A bench test station of 44 kg, 1,060 mm high, stands on a folded steel tray only 320 mm deep. One part along each side must widen its stand. 24 are needed a year.

Lengths run from the middle line under the test head, backwards positive.
- The tray's side is flat from -150 to 170. It has M6 threads at -115, 10 and 135, 15 mm above the tray's underside.
- Two bought rubber feet go under each part: 30 mm across, 20 mm high, M8 × 20 stud, 39 kg each. Their tops lie level with the tray's underside.
- A push of a fifth of the weight at the top, forwards or backwards, must not tip the station. Its centre of gravity lies within 15 mm of the middle line.
- The bench gives 600 mm of depth.
- People wipe round it and lift by it.

The feet's spacing comes first. A fifth of the weight at 1,060 mm needs 0.2 × 1,060 = 212 mm of stand, plus 15 mm for the centre of gravity: 227 mm. I put the feet at ±240 and make the bar 520 mm long.

Flat aluminium bar, 20 × 30 mm, sawn and drilled, needs no welding. It stands on edge. Just before tipping, two feet carry everything, 216 N each, 125 mm beyond the last screw. That is 27 N m, and 9 MPa at the 6.6 mm screw hole.

The M8 threads are 22 mm deep for the 20 mm studs. Their drill ends 27.8 mm up, still inside the 30 mm height. Three cross holes at mid-height meet the tray's threads. The long edges have a 2 mm radius and the sawn ends a 0.3 mm break, because hands lift here.

The model, in CadQuery:

```python
"""Skid."""

import cadquery as cq

PITCH = {3: 0.5, 4: 0.7, 5: 0.8, 6: 1, 8: 1.25}
CLEAR = {3: 3.4, 4: 4.5, 5: 5.5, 6: 6.6, 8: 9}
EDGE_BREAK = 0.3  # brushed off the cut edges that a hand meets
POINT = 0.3  # height of a drill's point, in diameters
SKID_L, SKID_W, SKID_H, SKID_R, SKID_YS = 520, 20, 30, 2, (-115, 10, 135)  # a bar along each side carries the feet
FOOT_Y, FOOT_TAP = 240, 22  # so wide that a push of a fifth of the weight at the roof doesn't tip it (IEC 61010-1)


def tapped(m, deep):
    """A blind coarse thread, drilled three pitches deeper, as a cutter up from z = 0."""
    drill = m - PITCH[m]
    drill_deep = deep + 3 * PITCH[m]
    return (
        cq.Workplane("XZ")
        .polyline([
            (0, 0),
            (m / 2, 0),
            (m / 2, deep),
            (drill / 2, deep),
            (drill / 2, drill_deep),
            (0, drill_deep + POINT * drill),
        ])
        .close()
        .revolve(360, (0, 0, 0), (0, 1, 0))
    )


skid = (
    cq.Workplane("XZ")
    .rect(SKID_W, SKID_H)
    .extrude(SKID_L / 2, both=True)
    .edges("|Y")
    .fillet(SKID_R)
    .faces("|Y")
    .edges()
    .chamfer(EDGE_BREAK)
)
skid = skid.cut(
    cq.Workplane("YZ")
    .pushPoints([(y, 0) for y in SKID_YS])
    .circle(CLEAR[6] / 2)
    .extrude(SKID_W, both=True)
)
for y in (-FOOT_Y, FOOT_Y):
    skid = skid.cut(tapped(8, FOOT_TAP).translate((0, y, -SKID_H / 2)))

result = skid
```
